- Top and side skin of a bench-top wax station, round two heated trays.
- Datum: bench level at the rear centre; x, y forward, z up, in mm.
- It encloses a floor 550 wide, underside at z 20. M4 posts end at z 76.9: ±267, 100/520. A separate front begins at y 545.
- Tray wells, centred at ±161.5, 303: flange tops z 78.4, screws ±91.5, ±111.5 from centre. Trays of 188 x 228 lift out.
- Folding lids, 198.5 x 239, lie flush at z 88: 3 thick, with hinges 3 lower. Side stubs, 2.5 thick and 203.5 over their tips, slide at z 85 from y 276 to 419.5. They push up with about 4 N, and lift out at y 276.
- A 100 x 74 forceps block lifts out at 0, 354. The flange of its well, 114 x 108, has its top at z 78.1.
- A hot plate, 520 wide, starts at y 424.
- The hood ends at y 182, with a slot 76.8 wide there, below an arm at z 144.8. Frame and cables rise behind y 172.
- Up to 75 °C, wax, ethanol. 2,000 a year.

The lids set most of this shape: they must lie flush, slide, stay down at the front and still lift off. Injection moulding in flame-retardant PC-ABS forms the recesses, bosses and skirts in one piece, 560 x 545 x 68 mm plus an upstand. Walls are 3.5 mm, and the sides have 0.5 degrees of draft.

- **Recesses:** 6 mm deep, for a 3 mm leaf and the 3 mm of hinge below it. The openings in them, 190 x 230 mm, let the trays through with 1 mm a side.
- **Tracks:** slots 4 mm high, under a 1.5 mm lip. The stubs have 0.25 mm above them, so the front edge stays down when the handle is lifted. The slots are undercuts, and are routed after moulding.
- **Gates:** gaps 7 mm long in the lips at y 276 release the stubs.
- **Ribs:** two in each recess keep the rear leaf from sliding forward.
- **Upstand:** 75.8 mm wide and up to z 144, it closes the hood's slot below the arm.
- **Bosses** with threaded inserts stand on the four posts.

CAD program (CadQuery, mm):

```python
"""Deck."""

import cadquery as cq
from math import acos, atan2, cos, degrees, hypot, radians, sin, sqrt, tan

UP = (0, 0, 1)
DOWN = (0, 0, -1)
SIDES = (-1, 1)
HALF = 280
BOTTOM = 20
DECK = 88
DECK_WALL = 3.5
DRAFT = 0.5  # side walls lean by this much
SHUT_OFF = 3  # the edges of a window in a side wall lean by this much, where the mould shuts on itself
NECK_Y = 182
FRONT_Y = 545
FRAME_T = 1.9
FLOOR = BOTTOM + FRAME_T
SPACER = 55
LEVEL = FLOOR + SPACER  # underside of the work plate and of the wells' flanges
DECK_BOSSES = [(s * 267, y) for y in (100, 520) for s in SIDES]
INSERT_D = 5
INSERT_L = 8
M4_CLEAR = 4.5
LID_X = 259.5
WELL = dict(size=(176, 216, 45.5), corner=28, floor=8, t=1.52, flange=(198, 238, 6))
CUP = dict(size=(101, 75, 38), corner=12.5, floor=4.5, t=1.21, flange=(114, 108, 8))
BAY_X, BAY_Y, BAY, LEDGE_Z = 161.5, 303, (200, 240), 82
BAY_BOLTS = [(i * 91.5, k * 111.5) for i in SIDES for k in SIDES]
WELL_SCREWS = [(s * BAY_X + x, BAY_Y + y) for s in SIDES for x, y in BAY_BOLTS]
WELL_Z = LEVEL + WELL["t"]
LEAF_T = 3
LEAF_Y = (183.5, 240, 321.5, 419.5)  # rear edge, hinge, knee, front bead
LEAF_GAP = 1
FOLD = round(degrees(atan2(LEAF_T + LEAF_GAP, LEAF_T) + acos(LEAF_T / hypot(LEAF_T + LEAF_GAP, LEAF_T))), 1)
KNEE = cq.Vector(cos(radians(FOLD)), sin(radians(FOLD))) * (LEAF_Y[2] - LEAF_Y[1])  # from the hinge, when folded
GATE_Y, GATE_L = LEAF_Y[1] + KNEE.x + sqrt((LEAF_Y[3] - LEAF_Y[2]) ** 2 - KNEE.y**2), 7  # a folded lid lifts out of its tracks here
TRACK_X = 102.3
TRACK_Y = (GATE_Y - GATE_L / 2, LEAF_Y[3])
TRACK_Z = (82.5, 86.5)
TRACK_R = 6.35
FILLER, FILLER_Z = (75.8, 4), 144  # closes the hood's slot under the arm
SCAR, HOOD_SCAR_X = (6, 0.6), 44  # width and depth of the pockets that clear the gate scars under the hood
HOLDER_Y = 354
HOLDER = (100, 74, 44)
CUP_Z = LEVEL + CUP["t"]
PLATE_X = 260
PLATE_Y = (424, 544)
SEAM = 1.5  # round the plate, filled with sealant


def slab(at, size, height, r=0, taper=0, way=UP):
    """A rectangle with round corners, extruded from its middle point and narrowing by taper."""
    profile = cq.Sketch().rect(*size)
    if r:
        profile = profile.vertices().fillet(r).reset()
    return cq.Workplane(cq.Plane(at, (1, 0, 0), way)).placeSketch(profile).extrude(height, taper=taper)


def post(at, d, length, taper):
    """A round post that hangs from its top and narrows by taper."""
    tip = d / 2 - length * tan(radians(taper))
    return cq.Workplane(obj=cq.Solid.makeCone(d / 2, tip, length, cq.Vector(*at), cq.Vector(*DOWN)))


def holes(points, d, depth):
    return cq.Workplane("XY", origin=(0, 0, LEVEL)).pushPoints(points).circle(d / 2).extrude(depth)


def deck_form(inset=0):
    form = slab((0, FRONT_Y / 2, BOTTOM), (2 * (HALF - inset), FRONT_Y - 2 * inset), DECK - inset - BOTTOM, taper=DRAFT)
    if inset:
        form = form.edges("not <Z").fillet(inset / 3)
    else:
        form = form.edges(">Z and |Y").fillet(2)
        form = form.union(slab((0, NECK_Y - FILLER[1] / 2, DECK), FILLER, FILLER_Z - DECK, taper=DRAFT))
    floor = WELL_Z if inset else LEDGE_Z
    for s in SIDES:
        form = form.cut(slab((s * BAY_X, BAY_Y + 2, DECK), (BAY[0] + 2 * inset + 0.2, BAY[1] + 2 * inset + 4), DECK - floor, taper=1, way=DOWN))
        if not inset:
            for x, y in BAY_BOLTS:
                form = form.cut(post((s * BAY_X + x, BAY_Y + y, LEDGE_Z), 9, 2.25, 45))
            form = form.cut(slab((s * BAY_X, GATE_Y, DECK), (2 * TRACK_X - 0.2, GATE_L), 2, taper=1, way=DOWN))
            form = form.cut(slab((s * HOOD_SCAR_X, NECK_Y - FILLER[1] / 2, DECK), (SCAR[0], FILLER[1]), SCAR[1], 0.5, 3, DOWN))
            for k in SIDES:  # ribs keep the rear leaf in its place
                form = form.union(slab((s * BAY_X + k * (BAY[0] / 2 - 2), LEAF_Y[1] + 4.5, LEDGE_Z), (5, 2.4), 2.5, taper=1))
    form = form.cut(slab((0, HOLDER_Y, DECK), (HOLDER[0] + 4 + 2 * inset, HOLDER[1] + 4 + 2 * inset), DECK - CUP_Z, 10 + inset, 1, DOWN))
    if inset:
        rims = [e for wire in form.faces(">Z").val().innerWires() for e in wire.Edges()]
        form = form.newObject(rims).fillet(inset / 3)
    return form


def end_window(y, length, top):
    """Leaves an end wall a narrow return at each side."""
    return slab((0, y, BOTTOM), (2 * (HALF - DECK_WALL), length), top - BOTTOM, taper=SHUT_OFF)


def deck_windows():
    """Open at both ends, under the hood, and round the work plate."""
    grown = (DECK - LEVEL) * tan(radians(SHUT_OFF))
    return [
        end_window(0, 32, DECK - DECK_WALL),
        end_window(FRONT_Y, 32, DECK - DECK_WALL),
        slab((0, 80, LEVEL), (2 * (LID_X + 2.5), 2 * (NECK_Y - 90)), 12, 6, SHUT_OFF),
        slab((0, PLATE_Y[0] - SEAM + 65, LEVEL), (2 * (PLATE_X + SEAM + grown) + 0.4, 130 + 2 * grown), 12, taper=SHUT_OFF),
    ]


milled = True

part = deck_form().cut(deck_form(DECK_WALL))
for window in deck_windows():
    part = part.cut(window)
for s in SIDES:
    part = part.cut(slab((s * BAY_X, BAY_Y, LEVEL), (BAY[0] - 9.8, BAY[1] - 9.8), 6, 35, 1))
    if milled:
        part = part.cut(slab((s * BAY_X, sum(TRACK_Y) / 2, TRACK_Z[0]), (2 * TRACK_X, TRACK_Y[1] - TRACK_Y[0] + 2 * TRACK_R), TRACK_Z[1] - TRACK_Z[0], TRACK_R))
part = part.cut(holes(WELL_SCREWS, M4_CLEAR, 6))

# each boss takes a heat-set insert, and stands on a spacer
for x, y in DECK_BOSSES:
    part = part.union(post((x, y, DECK - DECK_WALL), 9.5, DECK - DECK_WALL - LEVEL, 1))
part = part.cut(holes(DECK_BOSSES, INSERT_D, INSERT_L + 0.5))

result = part
```
